Hold the camera of a race quadcopter so that a pilot can tilt it and a crash does not throw it out. Measured in mm from the ground under the craft's centre, x forward and z up, the camera turns about a cross axis at x = 41.3, z = 28.8. Its body is 14 wide and 14 high, reaches 6 behind the axis and 3 ahead, and has M2 threads 3.2 deep in both sides. It must tilt from 25 to 45 degrees up and go no further than 15 to 55. The deck below is 1.5 thick, has its top at z = 21, ends at x = 29.5, is 16 wide and offers two M2 screws at (26, ±4.8). A canopy 1.3 thick is screwed on, with the seats of its screw heads at (30, ±13.3, 19.6) and their axes rising 30 degrees outward. A battery lies below z = 14. A radio receiver and a 2 mm rod aerial also need a place. Rigid plastics only; 1,000 a year.

The camera's own side threads make the simplest hinge: two cheeks 14 mm apart, drawn onto it by M2 x 4 cap screws, so that friction holds the setting. Each cheek is counterbored to 1.5 mm, which leaves 2.5 mm of screw in the 3.2 mm thread.

Two faces behind the camera end its travel. One meets its top at 20 degrees, the other its back at 50. Each face runs 1 mm past the camera's upper rear edge: with 0.5 mm, that edge would pass the wall between the two faces near 35 degrees with only 0.12 mm to spare, less than a print holds, and could jam there. Now it has 0.55 mm. Each face also starts 4 mm from the axis, measured along the face; if the rear one started at 2 mm, its near end would leave the camera's back only 0.15 mm at 45 degrees. So the whole range asked for is free, with 0.32 mm or more, and faces printed 0.2 mm proud would still let the camera tilt from 23 to 47 degrees.

A back wall, 5 mm thick at its foot and 8 to 12 mm at the stops, takes the deck screws in 1.7 mm pilots. Its rear face is flat for the receiver, with a window for the camera's wires and a bore for the aerial. The underside is stepped over the deck, and the bosses for the canopy screws are cut off at z = 14.8, clear of the battery.

I print it in PETG on its back wall, so the cheeks grow straight up without support. The layers then lie across the cheeks, and a hard sideways blow can snap one.

CAD program (build123d, mm):

```python
"""Nose piece."""

import math
from build123d import *

UP = (Align.CENTER, Align.CENTER, Align.MIN)
DOWN = (Align.CENTER, Align.CENTER, Align.MAX)
M2_CLEAR = 2.2
M2_PILOT = 1.7
CAP_D, CAP_H = 3.8, 2
CAGE_H, PLATE_T, ARM_T = 15, 1.5, 3
ARM_Z = CAGE_H + PLATE_T
DECK_Z = ARM_Z + ARM_T
TOP_Z = DECK_Z + PLATE_T
DECK_W = 16
DECK_FRONT = 29.5
TAIL_SCREW_X, NOSE_SCREW_X, END_SCREW_Y = -28, 26, 4.8
WALL = 1.3
CANOPY_HEM = 14.8
FRONT_SCREW = (30, 13.3, 19.6, 30)
BOSS_D = 4.4
PIVOT = (41.3, 28.8)
PRINT_FIT, PILOT_DEEP = 0.15, 5.6
NOSE_BACK, NOSE_WALL, NOSE_TOP, CHEEK_T = 23.5, 5, 39.6, 1.5
NOSE_W = ((11.0, 16), (8.3, NOSE_TOP))
CHEEK = [(NOSE_BACK, TOP_Z), (26.5, 16), (32.5, 16), (34.5, 23), (42.5, 24.5), (45, 27), (45, 31), (39, NOSE_TOP), (NOSE_BACK, NOSE_TOP)]
WIRE_WINDOW = (5, 24.5, 31)  # width, from z, to z
CAMERA_W = 14
CAMERA_BACK = 6
TILT_LOW = 20
TILT_HIGH = 50
STOP_FROM, STOP_PAST = 4, 1  # each stop face starts this far from the camera's axis and runs this far past its upper rear edge
RADIO_AERIAL, RADIO_AERIAL_AT = (2, 20), (13, 5.6, 37.7)
END_SCREWS = [(x, side * END_SCREW_Y) for x in (TAIL_SCREW_X, NOSE_SCREW_X) for side in (-1, 1)]


def screw_seat(screw, side, depth=0):
    """The plane under a canopy screw's head, or that far below it; its z points out and its y up."""
    x, y, z, rise = screw
    out = Vector(0, side * math.cos(math.radians(rise)), math.sin(math.radians(rise)))
    return Plane((x, side * y, z), (-side, 0, 0), out).offset(-depth)


def tapered_block(side, widths, bevel=0, rim=0):
    """A side outline (x, z), between two flanks that lean in upward."""
    (w0, z0), (w1, z1) = widths
    with BuildPart(mode=Mode.PRIVATE) as block:
        with BuildSketch(Plane.XZ):
            with BuildLine():
                Polyline(side, close=True)
            make_face()
        extrude(amount=w0 + 1, both=True)
        with BuildSketch(Plane.YZ):
            Polygon((-w0, z0), (w0, z0), (w1, z1), (-w1, z1), align=None)
        extrude(amount=60, both=True, mode=Mode.INTERSECT)
        if bevel:  # round both flanks; the rim along their front edges is wider
            front = max(x for x, z in side)
            chamfer(block.edges().filter_by(lambda e: abs(e.center().Y) > w1 / 2 and e.center().X < front - 1), bevel)
            for way in (-1, 1):
                with BuildSketch(Plane((front, way * w0, z0), (1, 0, 0), (0, way * (w1 - w0), z1 - z0)).offset(-1)):
                    Polygon((-2 * rim, way * bevel), (rim, -2 * way * bevel), (rim, way * bevel), align=None)
                extrude(amount=z1 - z0 + 2, mode=Mode.SUBTRACT)
    return block.part


def on_camera(ahead, up, tilt):
    """(x, z) of a point of the camera at that tilt."""
    c, s = math.cos(math.radians(tilt)), math.sin(math.radians(tilt))
    return PIVOT[0] + ahead * c - up * s, PIVOT[1] + ahead * s + up * c


def camera_seat(side):
    return Plane((PIVOT[0], side * (CAMERA_W / 2 + CHEEK_T), PIVOT[1]), (1, 0, 0), (0, side, 0))


half, wall_front = CAMERA_W / 2, NOSE_BACK + NOSE_WALL
seats = [screw_seat(FRONT_SCREW, side, WALL) for side in (-1, 1)]
low_stop = [on_camera(-STOP_FROM, half, TILT_LOW), on_camera(-CAMERA_BACK - STOP_PAST, half, TILT_LOW)]
high_stop = [on_camera(-CAMERA_BACK, half + STOP_PAST, TILT_HIGH), on_camera(-CAMERA_BACK, STOP_FROM, TILT_HIGH)]
cradle = [(wall_front, 10), (50, 10), (50, 45), (low_stop[0][0], 45), *low_stop, *high_stop, (wall_front, TOP_Z + 1)]
with BuildPart() as nose:
    add(tapered_block(CHEEK, NOSE_W))
    with BuildSketch(Plane.XZ):  # room for the camera, with a stop for each end of its tilt
        Polygon(*cradle, align=None)
    extrude(amount=half, both=True, mode=Mode.SUBTRACT)
    with Locations(*seats):
        Cylinder(BOSS_D / 2, PILOT_DEEP + 1, align=DOWN)  # bosses that the canopy bears on
    split(bisect_by=Plane.XY.offset(CANOPY_HEM))  # they stay clear of the pack
    with Locations((NOSE_BACK - 1, 0, TOP_Z)):  # steps over the deck
        Box(DECK_FRONT - NOSE_BACK + 1.3, DECK_W + 0.6, PLATE_T + 0.3, align=(Align.MIN, Align.CENTER, Align.MAX), mode=Mode.SUBTRACT)
        Box(NOSE_WALL + 1, CAMERA_W, 10, align=(Align.MIN, Align.CENTER, Align.MAX), mode=Mode.SUBTRACT)
    width, z0, z1 = WIRE_WINDOW
    with BuildSketch(Plane.YZ.offset(NOSE_BACK)):
        with Locations((0, (z0 + z1) / 2)):
            RectangleRounded(width, z1 - z0, 1.5)
        with Locations(RADIO_AERIAL_AT[1:]):
            Circle(RADIO_AERIAL[0] / 2 + PRINT_FIT)
    extrude(amount=15, mode=Mode.SUBTRACT)
    with Locations(*[camera_seat(side) for side in (-1, 1)]):
        Hole(M2_CLEAR / 2, CHEEK_T + 1)
        Cylinder(CAP_D / 2 + 0.2, CAP_H, align=UP, mode=Mode.SUBTRACT)
    with Locations(*[(x, y, TOP_Z) for x, y in END_SCREWS[2:]]):
        Cylinder(M2_PILOT / 2, PILOT_DEEP, align=UP, mode=Mode.SUBTRACT)
    with Locations(*seats):
        Hole(M2_PILOT / 2, PILOT_DEEP)

result = nose.part
```
